This half of a hinged ring stays under two 64 mm flanges (rims 2.85 mm, backs at 20 degrees, faces 1.6 mm apart when closed) and carries both pivots of the closure. From the ring's centre, the hinge axis lies 41 mm to one side on the parting line, where a tongue 6.4 mm wide turns. The other pivot lies 46.5 mm to the opposite side and 9.75 mm below the line; it holds the eye of a swing bolt, a 10 mm ball with two flats 6.4 mm apart, which must swing out by at least 90 degrees. Both turn on 4.5 mm pins that are headed over outside. The bolt pulls with up to 2,500 N and the hinge with 2,840 N, in steam and cleaners. Volume: 5,000 a year.

Both pivots want the pin held on two sides, so each end is a fork with a 7 mm gap. That leaves 0.3 mm a side for tongue and eye. In a ring 14.5 mm wide the cheeks are 3.75 mm each, and the hinge load bears on them with 2,840 / (2 × 3.75 × 4.5) = 84 MPa.

The piece is investment cast in 304. Each fork is then drilled 4.6 mm through both cheeks in one pass, so its holes line up; they are close on the pin, which stays still while tongue and eye turn.

The bolt's fork is open outward, so the bolt can swing away. Its lug is 8 mm thick with the pivot at mid-height, and it stops 5.75 mm below the parting line, leaving travel for tightening. The groove clears the rims by 1.5 mm at its root and flares at both ends, to slip over a gasket not yet squeezed.

The part in OpenSCAD (millimetres):

```openscad
// Lower clamp, modelled upside down: the origin is the ring's centre, and +Y points down from the parting line.

$fn = 96;

FLANGE_D = 64;
RIM = 2.85;
TAPER = 20;  // back of the rim
FACE_GAP = 1.6;  // the gasket as squeezed
NECK_D = 56;
CLAMP_D = 73;
CLAMP_BORE = 59;
CLAMP_W = 14.5;
ROOT_D = 67;  // of the groove
// lead-in at the groove's ends: a wider groove about a centre beyond the split
FLARE = 0.35;
FLARE_SHIFT = 2.5;
LUG_GAP = 11.5;
LUG_T = 8;
LUG_REACH = 55;
LUG_ROOT = 37;
BOLT_X = 46.5;
SLOT_END = 40;
SLOT_W = 7;
HINGE_X = 41;
EAR_R = 5.5;
EAR_SLOPE = 45;
HINGE_PLAY = 0.7;
LUG_CORNER = 1;
CLAMP_EDGE = 0.5;
PIVOT_Y = (LUG_GAP + LUG_T) / 2;
LUG_TOP = LUG_GAP / 2 + LUG_T;
HINGE = [HINGE_X, 0];
RIVET_HOLE = 4.6;

drilled = true;

// Thickness of a flange at diameter d.
function rim_at(d) = RIM + (FLANGE_D - d) / 2 * tan(TAPER);

function polar(r, angle, centre = [0, 0]) = centre + r * [cos(angle), sin(angle)];

// Points from angle a to angle b; skip = 1 leaves out the first, where the previous arc ends.
function arc(centre, r, a, b, steps = 12, skip = 0) =
    [for (i = [skip:steps]) polar(r, a + (b - a) * i / steps, centre)];

// Outline of the half ring, counterclockwise, moved into the material by inset.
function half_outline(inset = 0) =
    let (
        fair = acos((CLAMP_D / 2 - EAR_R) / HINGE_X),
        // round between the split face and the bore
        tip_r = 3 * LUG_CORNER,
        tip_y = LUG_GAP / 2 + tip_r,
        tip = [-sqrt(pow(CLAMP_BORE / 2 + tip_r, 2) - pow(tip_y, 2)), tip_y],
        tip_angle = atan2(tip[1], tip[0]),
        // corner between the bore and the slope of the ear
        bore_r = CLAMP_BORE / 2 + inset,
        slope_distance = HINGE_X * sin(EAR_SLOPE) - EAR_R + inset,
        bore_end = 90 - EAR_SLOPE - acos(slope_distance / bore_r),
        // back of the ring, from the crown to the root of the lug
        back_y = (pow(LUG_ROOT, 2) + pow(LUG_TOP, 2) - pow(CLAMP_D / 2, 2)) / (2 * LUG_TOP - CLAMP_D),
        back_r = CLAMP_D / 2 - back_y,
        // fillet at the root of the lug
        root_r = 2 * LUG_CORNER,
        root_y = LUG_TOP + root_r,
        root = [-sqrt(pow(back_r + root_r, 2) - pow(root_y - back_y, 2)), root_y],
        root_angle = atan2(root[1] - back_y, root[0]),
        lug_x = -LUG_REACH + LUG_CORNER
    )
    concat(
        arc([lug_x, LUG_TOP - LUG_CORNER], LUG_CORNER - inset, 90, 180),
        arc([lug_x, LUG_GAP / 2 + LUG_CORNER], LUG_CORNER - inset, 180, 270),
        arc(tip, tip_r - inset, -90, tip_angle - 180),
        arc([0, 0], bore_r, tip_angle, bore_end, 64, 1),
        arc(HINGE, EAR_R - inset, -90 - EAR_SLOPE, fair, 40),
        arc([0, 0], CLAMP_D / 2 - inset, fair, 90, 24),
        // the ring deepens toward the lug, where the bolt bends it most
        arc([0, back_y], back_r - inset, 90, root_angle, 30, 1),
        arc(root, root_r + inset, root_angle - 180, -90, 12, 1)
    );

// The half ring's outline as a solid, with the edges of both faces rounded.
module half_body() {
    step = 90 / 8;
    flat = CLAMP_W / 2 - CLAMP_EDGE;
    levels = concat(
        [for (t = [-90:step:0]) [CLAMP_EDGE * (1 - cos(t)), -flat + CLAMP_EDGE * sin(t)]],
        [for (t = [0:step:90]) [CLAMP_EDGE * (1 - cos(t)), flat + CLAMP_EDGE * sin(t)]]
    );
    n = len(half_outline());
    top = (len(levels) - 1) * n;
    points = [for (level = levels) for (p = half_outline(level[0])) [p[0], p[1], level[1]]];
    sides = [
        for (k = [0:len(levels) - 2]) for (i = [0:n - 1])
            let (a = k * n + i, b = k * n + (i + 1) % n)
            each [[a, a + n, b + n], [a, b + n, b]]
    ];
    polyhedron(
        points = points,
        faces = concat(
            [[for (i = [0:n - 1]) i]],
            sides,
            [[for (i = [n - 1:-1:0]) top + i]]
        ),
        convexity = 6
    );
}

module groove(flare) {
    neck_z = FACE_GAP / 2 + rim_at(NECK_D) + flare;
    root_z = FACE_GAP / 2 + rim_at(ROOT_D) + flare;
    rotate_extrude($fn = 144)
        offset(r = CLAMP_EDGE, $fn = 24)
            offset(delta = -CLAMP_EDGE)
                polygon([
                    [NECK_D / 2, -neck_z],
                    [ROOT_D / 2, -root_z],
                    [ROOT_D / 2, root_z],
                    [NECK_D / 2, neck_z]
                ]);
}

module slot() {
    hull()
        for (x = [-SLOT_END - SLOT_W / 2, -SLOT_END - LUG_REACH + SLOT_W / 2])
            translate([x, 0, 0])
                rotate([-90, 0, 0])
                    cylinder(d = SLOT_W, h = CLAMP_D / 2);
}

// Half a grooved ring, with the slotted lug at one end and the boss of the hinge at the other.
module clamp_half() {
    difference() {
        half_body();
        // The groove's flanks lie on the backs of both rims, and flare at their ends to go over a gasket that is not yet squeezed
        for (g = [[0, 0], [FLARE, FLARE_SHIFT]])
            translate([0, -g[1], 0])
                groove(g[0]);
        slot();
    }
}

// room for the tongue
module tongue_room() {
    translate([HINGE_X - 2.5 * EAR_R, EAR_R + HINGE_PLAY - 3 * EAR_R, -SLOT_W / 2])
        cube([5 * EAR_R, 3 * EAR_R, SLOT_W]);
}

module lower() {
    difference() {
        clamp_half();
        tongue_room();
        if (drilled)
            for (p = [HINGE, [-BOLT_X, PIVOT_Y]])
                translate(p)
                    cylinder(d = RIVET_HOLE, h = 2 * CLAMP_W, center = true);
    }
}

lower();
```
